Electricians bring two mains cables into a steel switch box from behind, and need to open the box there to reach the terminals. This part closes that opening and holds both cables.

All sizes in mm from the opening's centre:
- Opening in the box's flat wall: 96 wide, 46 high.
- M3 threads in the wall: at ±53 sideways, level with the centre. Screws have flush heads.
- Two M25 cable glands, with locknuts 32 across flats inside. The nuts must pass through the opening with the cables attached.
- Cables may be pulled with 100 N.
- Room on the wall: ±63 sideways, 40 up, 33 down.
- The part must be earthed through its screws.
- Dry indoor use; 3,000 a year.

A flat plate does this job: 1.2 mm galvanised steel, punched and countersunk on the turret, with no bends. The bare zinc lets the two screws earth it to the box, where paint would need masking.

It measures 116 × 58 mm, so it laps the opening by 10 mm at the sides, where the screws are, and 6 mm above and below.

The gland holes are 25.4 mm, 44 mm apart. A locknut is 37 mm over its corners, so the two clear each other by 7 mm. Together they span 81 mm and pass the 96 × 46 mm opening. The electrician can undo two screws and draw the plate back with the cables still clamped.

A 100 N pull on one cable puts 71 N on the nearer screw, which is little for M3.

The part in FreeCAD (millimetres):

```python
"""Gland plate, drawn where it sits on the box, from the power module's datum.

The opening's centre is at x = 134, z = 33, and the wall's outer face at y = 788; y points out of the box, z up.
"""

import FreeCAD as App
import Part
from FreeCAD import Vector

DEPTH = 660
T = 1.2
CLEAR = {3: 3.4, 4: 4.5, 5: 5.5}  # clearance holes
FLUSH_HEAD = 5  # undercut head
BOX_D = 128
HATCH_AT, HATCH_W, HATCH_H, HATCH_LAP, GLAND_PITCH = (134, 33), 96, 46, 10, 44
BACK = Vector(0, 1, 0)


def pair(pitch):
    return [Vector(s * pitch / 2, 0, 0) for s in (-1, 1)]


BOX_BACK = DEPTH + BOX_D
HATCH = Vector(HATCH_AT[0], BOX_BACK, HATCH_AT[1])
HATCH_SCREWS = pair(HATCH_W + HATCH_LAP)
BOX_GLANDS = pair(GLAND_PITCH)

width, height = HATCH_W + 2 * HATCH_LAP, HATCH_H + 12
plate = Part.makeBox(width, T, height, HATCH - Vector(width / 2, 0, height / 2))

holes = [Part.makeCylinder(25.4 / 2, T, HATCH + p, BACK) for p in BOX_GLANDS]
for p in HATCH_SCREWS:
    holes.append(Part.makeCylinder(CLEAR[3] / 2, T, HATCH + p, BACK))
    # 90 degree countersink, as deep as its radius
    holes.append(Part.makeCone(FLUSH_HEAD / 2, 0, FLUSH_HEAD / 2, HATCH + p + BACK * T, BACK * -1))

result = plate.cut(holes[0].multiFuse(holes[1:]))
Part.show(result)
```
